A quadcopter's battery slides into its belly from the tail; this door closes the bay. It opens by hand, in the field. Datum: craft centre at the arms' top face; x left, y aft, z up, mm.

- Bay mouth at y = 66: 80 wide at z = -18, 70 at -38, 43 at the belly, z = -53.
- Tail floor above: underside z = -17, 1.6 thick, with two slots 10.6 x 3.8 at x = ±14, y = 80.2 to 84.
- Keel: 10 wide, ends at y = 77, M3 thread at z = -47.6.
- Thumb screw M3 x 16 with a 10 mm knob, a 6 mm keeper washer and a 3 x 1.5 O-ring; it must stay with the door.
- Battery: 0.45 kg, 66 x 22, centred at z = -31, ends at y = 79.5. A foam pad 40 x 8 x 4 at z = -36 must be squeezed to 2.9. Held nose-up, the pack adds 4.4 N.
- Propellers: stay outside 89 radius round (±126, 99), z = -32 to -22.
- 200 a year.

Two lugs and one screw hold the door, so the hand has only one fixing to turn. The lugs, 10 x 3 mm, hook into the tail floor's slots. The door then swings forward, and the screw draws its foot home against the foam.

During that swing the screw must tilt, so its bore is 3.8 mm wide and less than 2 mm long. Behind the bore, a 7.2 mm chamber lets the keeper washer travel while the screw stays captive. A seat 1.15 mm deep squeezes the 1.5 mm O-ring under the knob, which brakes the screw against vibration.

Five ribs stand behind the pad and place its back at y = 82.4, which leaves 2.9 mm for the foam.

The scoop shape, with ribs and a chamber inside, suits PA12 powder printing. The wall is about 1.5 mm, but the cut for the battery thins each flank to 0.8 mm in a short patch beside the pack's end, which is still enough to print. The flanks draw in toward the rear and stay outside the propellers' circles, and the inside is cut away round the battery and the keel.

The model, in CadQuery:

```python
"""Battery door. A scoop under the tail: two lugs hook its top into the hull, and a captive thumb screw draws its foot home against the pad."""

import cadquery as cq

BELLY = -53
FOOT_SIZE = (10, 3)
FLOOR = BELLY - FOOT_SIZE[1]
LEAD_IN = 0.4
WALL = 1.6
GAP = 0.3
BEAM, BEAM_AT, BEAM_FALL = 43.3, -20, 0.00033  # half width of the hull's top edge, the y where it is widest, and its taper
TAIL_UNDER = -17
HULL = [(-34, 37.6, -40, 25.5), (0, 37.3, -39.3, 24), (38, 36.3, -38.6, 22.5), (78, 34.6, -38.2, 21)]
MOUTH_Y = 66
DOOR_FLANGE, DOOR_END, DOOR_TAPER = 3, 87, 0.28  # its flanks draw in, away from the blade tips
DOOR_DOME = [(6, 0.6), (3.2, 1.2), (1.2, 2.5), (0, 4.5)]  # distance from its end, and how far it is drawn in
LUG_PITCH = 28
LUG_SIZE = (10, 3)
LUG_BACK = 84
KNOB_D = 10
RING_SEAT = (6.9, 1.15)
DOOR_SCREW, DOOR_BORE, KEEPER = [(0, -47.6)], (3.8, 3), (6, 0.8)  # the screw tilts in a short bore, and a washer on its shank keeps it there
KEEL_W = 10
KEEL_END = 77
PACK_Y, PACK_Z, CELL_PITCH, PACK_T, PACK_PLAY = (-64.5, 79.5), -31, 21.6, 22.4, 0.4
PAD_SIZE = (40, 8, 4)
PAD_Z = -36
PAD_RIB_PITCH = 9
PAD_SEAT = PACK_Y[1] + 0.725 * PAD_SIZE[2]  # the pad is squeezed by a good quarter


def beam(y):
    return BEAM - BEAM_FALL * (y - BEAM_AT) ** 2


def between(rows, y, column):
    """A size of a table at y, between its rows."""
    a, b = min(zip(rows, rows[1:]), key=lambda pair: abs(pair[0][0] - y) + abs(pair[1][0] - y))
    return a[column] + (b[column] - a[column]) * (y - a[0]) / (b[0] - a[0])


def across(y, z=0):
    """The workplane across the craft at y, with x and z as its axes."""
    return cq.Workplane("XZ", origin=(0, y, z))


def outline(plane, corners, inset=0.0):
    """A wire through clockwise, convex corners (x, y, radius), its sides moved in by inset."""
    points = [cq.Vector(x, y) for x, y, _ in corners]
    bends = []
    for k, (p, c) in enumerate(zip(points, corners)):
        a = (p - points[k - 1]).normalized()
        b = (points[(k + 1) % len(points)] - p).normalized()
        p = p + cq.Vector(0, 0, -1).cross(a + b) * (inset / (1 + a.dot(b)))
        run = max(c[2] - inset, 0.4) * a.cross(b).Length / (1 + a.dot(b))
        bends.append((p - a * run, p + b * run))
    wire = plane.moveTo(bends[-1][1].x, bends[-1][1].y)
    for start, end in bends:
        wire = wire.lineTo(start.x, start.y).tangentArcPoint(end, relative=False)
    return wire.close().val()


def block(x0, x1, y0, y1, z0, z1):
    return cq.Workplane(origin=(x0, y0, z0)).box(x1 - x0, y1 - y0, z1 - z0, centered=False)


def door_section(y, inset=0.0):
    x, z, belly = (between(HULL, y, k) for k in (1, 2, 3))
    shoulder = beam(y) - 0.9 - DOOR_TAPER * max(min(y, DOOR_END - DOOR_DOME[0][0]) - MOUTH_Y - DOOR_FLANGE, 0)
    half = [(shoulder, TAIL_UNDER - GAP, 1), (x, z, 10), (belly, BELLY, 4)]
    return outline(across(y), half + [(-cx, cz, r) for cx, cz, r in reversed(half)], inset)


def screw_rod(y, diameter, length):
    """A rod on the screw's axis, from y forward."""
    return across(y).pushPoints(DOOR_SCREW).circle(diameter / 2).extrude(length)


face, flange, half = MOUTH_Y + GAP, MOUTH_Y + DOOR_FLANGE, CELL_PITCH + PACK_T / 2 + PACK_PLAY + 0.1
rim = cq.Solid.makeLoft([door_section(face), door_section(flange)])
scoop = cq.Solid.makeLoft(
    [door_section(flange, 0.3), *(door_section(DOOR_END - y, inset) for y, inset in DOOR_DOME)], True
)
room = [(face - 1, WALL), (flange, WALL + 0.2), (DOOR_END - 6, WALL + 0.5), (DOOR_END - 3.6, WALL + 1.1), (DOOR_END - WALL, 4.4)]
door = (
    cq.Workplane(obj=rim)
    .union(scoop)
    .cut(cq.Solid.makeLoft([door_section(y, inset) for y, inset in room], True))
)

# Open over the battery and round the keel
door = door.cut(block(-half, half, MOUTH_Y, PACK_Y[1] + 2 * PACK_PLAY, PACK_Z - 4, TAIL_UNDER))
door = door.cut(block(-KEEL_W / 2 - 2 * GAP, KEEL_W / 2 + 2 * GAP, MOUTH_Y, KEEL_END, FLOOR, PACK_Z))

lugs = (
    cq.Workplane(origin=(0, LUG_BACK - LUG_SIZE[1] / 2, TAIL_UNDER - WALL - 2 * GAP))
    .rarray(LUG_PITCH, 1, 2, 1)
    .rect(*LUG_SIZE)
    .extrude(2 * (WALL + GAP + LEAD_IN))
)
door = door.union(lugs).faces(">Z").edges().chamfer(LEAD_IN)

ribs = (  # ribs behind the pad
    across(PAD_SEAT, PAD_Z)
    .rarray(PAD_RIB_PITCH, 1, 5, 1)
    .rect(2, PAD_SIZE[1])
    .extrude(PAD_SEAT - DOOR_END + 1)
)
door = door.union(ribs)

door = (
    door.union(screw_rod(DOOR_END, KNOB_D, DOOR_END - KEEL_END))
    .cut(screw_rod(DOOR_END, *DOOR_BORE))
    .cut(screw_rod(DOOR_END, *RING_SEAT))
    # the keeper's room to travel
    .cut(screw_rod(DOOR_END - DOOR_BORE[1], KEEPER[0] + 4 * GAP, DOOR_END - DOOR_BORE[1] - KEEL_END))
)

result = door
```
